- Covers a keystone jack's circuit board, joins it to the nose, and latches the jack into its plate.
- Datum in mm: face y = 0, centre x = 0, nose underside z = 0.
- Plate: 1.5 thick, front at y = 8.2, opening 14.8 wide, its upper edge at z 19.3 to 19.8. It must snap in and release by hand.
- Nose: top at z = 16 to y = 6.6, then 11.9; pegs at x = ±3, front faces y = 3.8; side teeth x 7.9 to 8.4, flat underside at z = 3.2, in slots y 12.7 to 14.9.
- Board: underside z = 14.4, 1.44 to 1.76 thick, 15.4 wide (11.2 ahead of y = 11.4), y 5.3 to 34.8; side tabs to x = ±8.4, y 24.2 to 29.0 at their roots. Solder tails stand 0.7 above it at x = ±4.9, y = 20.9, 24.7, 28.5 and 32.3, and within x = ±3.8 at y = 15.5 and 17.1.
- Wires are punched upwards against the board, roof on a bench.
- Cable held by a 2.5 tie, pulled back with 50 N.
- Room: 22 wide, up to z = 23, back to y = 50.
- V-0, -10 to 60 °C; 2 million a year.

One moulding in PC-ABS V0 does all the snapping, as the material is tough and stays stiff at 60 °C. It is open under the latch, so the beam forms in a straight pull. Only the barb's rear face overhangs, by 0.15, so the steel between barb and ridge must slide back as it lifts.

The latch is 9.1 wide and 1.2 thick at the root, with its barb 11 ahead of it. The plate bends it by 1.1 to 1.6, at about 7 N/mm, so about 11 N at the barb in the tightest opening. Fillets of 0.7 ease the root's corners. Strain sets the length: with the root at y = 19.2 it is 1.5 × 1.2 × 1.6 / 11² = 2.4 %, where PC-ABS bears about 2.5 % in a snap that is seldom worked. A root 2 further forward would strain by 1.5 × 1.2 × 1.6 / 9² = 3.6 %.

Two crosswise ribs, between the solder tails, and two rear pads take the punch load to the roof. They end at z = 16.1 and the side slots start at 14.3, so 1.8 is left for the thickest board of 1.76. A rear hook holds the board's end.

Two legs snap over the nose's teeth, and a front bar drops ahead of its pegs. At the rear, a tongue 11.6 wide and 2.2 thick takes the cable tie, with a lip 0.7 high to stop it slipping off.

The model, in CadQuery:

```python
"""Housing."""

import math

import cadquery as cq

draft_angle, shut_angle = 0.5, 3  # of walls, and of edges along which the halves of a mould shut on each other
wall, gap, fit, edge_r = 1.2, 0.1, 0.05, 0.3
face_w, face_h, body_w = 14.5, 16, 19.1
lug_y = 8.2
shoulder_y = 10.1
body_y = 12.6
seam_y, seam_z, seam_gap = 6.6, 11.9, 0.1  # the gap is the overtravel of the housing's snaps
wing_y = 16.9
wing_top = 7.9
roof_z, cheek_z, skirt_z, apron_z, apron_x = 20, 18.9, 12.2, 10.5, 8.3
bar_y, bar_back, bar_lip, knee_y = 1.7, 3.7, 16.8, 6.3
rear_y, bay_y, ear_y, ear_in, ear_out = 36, 37.7, 38.5, 4.1, 5.8
gusset_front, gusset_back, gusset_z = 17.7, 21.9, 8.4
leg_x, leg_z, leg_tip, leg_root = 7.9, 1.8, 14.9, 15.4
tooth_z, tooth_h, barb, barb_land = 3.2, 1.4, 0.5, 0.3  # snap of each leg
window_w, window_y, slot_w, slot_l = 3.4, 33.5, 4.8, 0.6
rib_t, rib_l, pad_w = 0.95, 13, 1.7  # ribs and corner pads that back the board
catch_l, catch_h, tab_l, tab_x = 13, 1.9, 4, 8.4  # a tab on each side of the board snaps into a slot in the side wall
hook_t, hook_h, hook_barb = 1, 1.4, 0.6  # hook under the board's rear edge, which tapers from the window's width
anchor_w, anchor_t, anchor_lip, anchor_end, brace_z = 11.6, 2.2, 0.7, 41.9, 17  # strain relief for a 2.5 cable tie
latch_w = 9.1
latch_root = 19.2  # 11 behind the barb: a shorter latch would strain too far at its root
root_r = 0.7
latch_tip, tip_z, crest_y, crest_z = 5.3, 19.2, 7.8, 20.9
seat_z, belly_z, undercut = 19.7, 18.65, 0.15  # the barb's face is undercut, so that a pull doesn't cam it out
ridge_y, ridge_l, ridge_z = 11.8, 1.3, 20.6
board_z = 14.4
board_t = 1.6
board_rear = rear_y - wall
hook_y, hook_z = board_rear + gap, board_z - seam_gap
rib_z = board_z + board_t + seam_gap  # the ribs stand clear, so that the snaps close over a board that is a tenth thicker
idc_pitch = 3.81
row_y = 26.6


def symmetric(*half):
    """An outline from its right half."""
    return [*half, *[(-x, y) for x, y in reversed(half)]]


def drafted(outline, length):
    """A prism from a counterclockwise, right-angled outline at the seam's height, whose sides close in upwards."""
    def section(z):
        inset = (z - seam_z) * math.tan(math.radians(draft_angle))
        before, after = outline[-1:] + outline[:-1], outline[1:] + outline[:1]
        return [cq.Vector(x - inset * math.copysign(1, y1 - y0), y + inset * math.copysign(1, x1 - x0), z)
                for (x0, y0), (x, y), (x1, y1) in zip(before, outline, after)]

    low, high = section(0), section(length)
    rings = [low, high]
    for i in range(len(outline)):
        rings.append([low[i - 1], low[i], high[i], high[i - 1]])
    faces = [cq.Face.makeFromWires(cq.Wire.makePolygon(ring, close=True)) for ring in rings]
    return cq.Workplane(obj=cq.Solid.makeSolid(cq.Shell.makeShell(faces)))


cheek_line = [(bar_y, bar_lip), (knee_y, cheek_z)]
hem_line = [(gusset_back, skirt_z), (gusset_front, gusset_z), (leg_root, wing_top + seam_gap), (leg_tip, leg_z), (body_y + gap + fit, leg_z),
            (body_y + fit, seam_z + seam_gap), (seam_y + gap, seam_z + seam_gap), (seam_y + fit, face_h + seam_gap), (bar_y, face_h + seam_gap)]

ceiling, cheek_in = roof_z - wall, face_w / 2 - wall
plan = symmetric((face_w / 2, 0), (face_w / 2, shoulder_y), (body_w / 2 - gap, shoulder_y), (body_w / 2 - gap, rear_y), (ear_out, rear_y),
                 (ear_out, ear_y), (ear_in, ear_y), (ear_in, bay_y))
housing = drafted(plan, roof_z)
housing = housing.edges().filter(lambda e: e.Length() > roof_z - 1 and abs(e.Center().x) > leg_x).fillet(edge_r)
profile = (
    cq.Workplane("YZ")
    .polyline([*cheek_line, (body_y, cheek_z), (body_y, roof_z + 1), (ear_y + 1, roof_z + 1), (ear_y + 1, apron_z), (board_rear, apron_z),
               (board_rear, skirt_z), *hem_line])
    .close()
    .extrude(body_w, both=True)
)
housing = housing.intersect(profile)
housing = housing.faces(">Z").edges().fillet(edge_r - gap)
housing = housing.cut(
    cq.Workplane("XY", origin=(0, 0, apron_z))
    .pushPoints([(-body_w / 2, rear_y), (body_w / 2, rear_y)])
    .rect(body_w - 2 * apron_x, 4 * wall)
    .extrude(skirt_z - apron_z)
)
housing = housing.cut(  # way for the cable
    cq.Workplane("XY", origin=(0, 0, apron_z))
    .polyline(symmetric((ear_out - wall, rear_y), (ear_out - wall, ear_y + gap)))
    .close()
    .extrude(skirt_z - apron_z)
)

# Room for the board and its hook, hollow shoulders, and the opening under the latch
room = symmetric((leg_x, body_y + wall), (leg_x, hook_y), (ear_out - wall, hook_y), (ear_out - wall, rear_y + slot_l))
shoulders = symmetric((leg_x, shoulder_y + wall), (leg_x, latch_root))
opening = symmetric((cheek_in, bar_back), (cheek_in, latch_root + gap))
for hollow, top in ((room, ceiling), (shoulders, cheek_z - wall), (opening, roof_z + 1)):
    housing = housing.cut(drafted(hollow, top))

# Panel latch: ramp, barb, seat for the plate, and ridge
latch = (
    cq.Workplane("YZ")
    .polyline([(latch_tip, belly_z), (latch_tip, tip_z), (crest_y, crest_z), (lug_y, crest_z), (lug_y - undercut, seat_z), (ridge_y, seat_z),
               (ridge_y + 0.4, ridge_z), (ridge_y + ridge_l - 0.3, ridge_z), (ridge_y + ridge_l, roof_z), (latch_root + gap, roof_z),
               (latch_root + gap, ceiling), (ridge_y + ridge_l, ceiling), (ridge_y, belly_z)])
    .close()
    .extrude(latch_w / 2, both=True)
    .edges("|X")
    .filter(lambda e: e.Center().z > roof_z + gap)
    .fillet(edge_r - gap)
)
housing = housing.union(latch)
housing = (
    housing.edges()
    .filter(lambda e: abs(abs(e.Center().x) - latch_w / 2) < 0.01 and abs(e.Center().y - latch_root) < gap)
    .fillet(root_r)
)

# Slots for the board's tabs, and the ramps that lead them in
housing = housing.cut(
    cq.Workplane("YZ").center(row_y, hook_z + catch_h / 2).rect(catch_l, catch_h).extrude(body_w, both=True)
)
housing = housing.cut(
    cq.Workplane("XZ", origin=(0, row_y, 0))
    .polyline(symmetric((tab_x + gap, skirt_z), (leg_x - gap, hook_z - barb_land)))
    .close()
    .extrude(tab_l / 2 + 0.5, both=True)
)

# Two ribs and two corner pads carry the punch load from the board to the roof, and leave the side walls free to flex
ribs = (
    cq.Workplane("XY", origin=(0, 0, ceiling))
    .pushPoints([(0, row_y - idc_pitch), (0, row_y + idc_pitch)])
    .rect(rib_l, rib_t)
    .extrude(rib_z - ceiling)
)
pads = (
    cq.Workplane("XY", origin=(0, 0, ceiling))
    .pushPoints([(s * (leg_x - pad_w / 2), hook_y - rib_t / 2) for s in (-1, 1)])
    .rect(pad_w, rib_t)
    .extrude(rib_z - ceiling)
)
housing = housing.union(ribs).union(pads)

# Strain relief: the cable is tied under this tongue, which flares and rises to brace its two ears on the side walls
side, front = body_w / 2 - gap - edge_r, rear_y - 2 * gap
flare = math.atan2(side - anchor_w / 2, ear_y - rear_y)
tangent = wall * math.tan(flare / 2)  # from the flare's corner to the ends of its fillet
flare_x, flare_y = anchor_w / 2 + tangent * math.sin(flare), ear_y + edge_r - tangent * math.cos(flare)
neck_y = ear_y + edge_r + tangent
tongue = (
    cq.Workplane("XY", origin=(0, 0, skirt_z))
    .moveTo(-side, front)
    .lineTo(side, front)
    .lineTo(side, rear_y + edge_r)
    .lineTo(flare_x, flare_y)
    .tangentArcPoint((anchor_w / 2, neck_y), relative=False)
    .lineTo(anchor_w / 2, anchor_end)
    .lineTo(-anchor_w / 2, anchor_end)
    .lineTo(-anchor_w / 2, neck_y)
    .tangentArcPoint((-flare_x, flare_y), relative=False)
    .lineTo(-side, rear_y + edge_r)
    .close()
    .extrude(brace_z - skirt_z, taper=draft_angle)
)
tongue = tongue.cut(  # between the ears
    cq.Workplane("XY", origin=(0, 0, skirt_z))
    .polyline(symmetric((ear_out - edge_r, board_rear), (ear_out - edge_r, bay_y - edge_r)))
    .close()
    .extrude(brace_z - skirt_z)
)
top, lip = skirt_z + anchor_t, anchor_end - anchor_lip
tongue = tongue.cut(
    cq.Workplane("YZ")
    .polyline([(front, brace_z), (bay_y - wall / 2, brace_z), (ear_y + gap, top), (lip, top), (lip, top + anchor_lip), (anchor_end, top + anchor_lip),
               (anchor_end, roof_z), (front, roof_z)])
    .close()
    .extrude(body_w, both=True)
)
housing = housing.union(tongue)

# Board hook, between the rear window and the slot behind it
hook_tip = hook_z - hook_h
hook_tip_x = window_w / 2 - (ceiling - hook_tip) * math.tan(math.radians(shut_angle))
hook = (
    cq.Workplane("YZ")
    .polyline([(hook_y + gap, ceiling), (hook_y + gap / 2, hook_z), (hook_y - hook_barb, hook_z), (hook_y - hook_barb, hook_z - barb_land),
               (hook_y + gap, hook_tip), (hook_y + hook_barb, hook_tip), (hook_y + hook_t, hook_z), (rear_y, ceiling)])
    .close()
    .extrude(window_w, both=True)
)
hook = hook.intersect(
    cq.Workplane("XZ")
    .polyline(symmetric((hook_tip_x, hook_tip), (window_w / 2, ceiling)))
    .close()
    .extrude(-anchor_end)
)
housing = housing.union(hook)
for half in (((window_w / 2, window_y), (window_w / 2, hook_y + gap)), ((slot_w / 2, rear_y), (slot_w / 2, rear_y + slot_l))):
    housing = housing.cut(cq.Workplane("XY", origin=(0, 0, ceiling)).polyline(symmetric(*half)).close().extrude(wall))

# Groove in each leg for the nose's tooth
housing = housing.cut(
    cq.Workplane("XZ", origin=(0, body_y, 0))
    .polyline(symmetric((leg_x + barb + gap / 2, tooth_z), (leg_x + barb + gap / 2, tooth_z + tooth_h + seam_gap)))
    .close()
    .extrude(body_y - wing_y)
)

result = housing
```
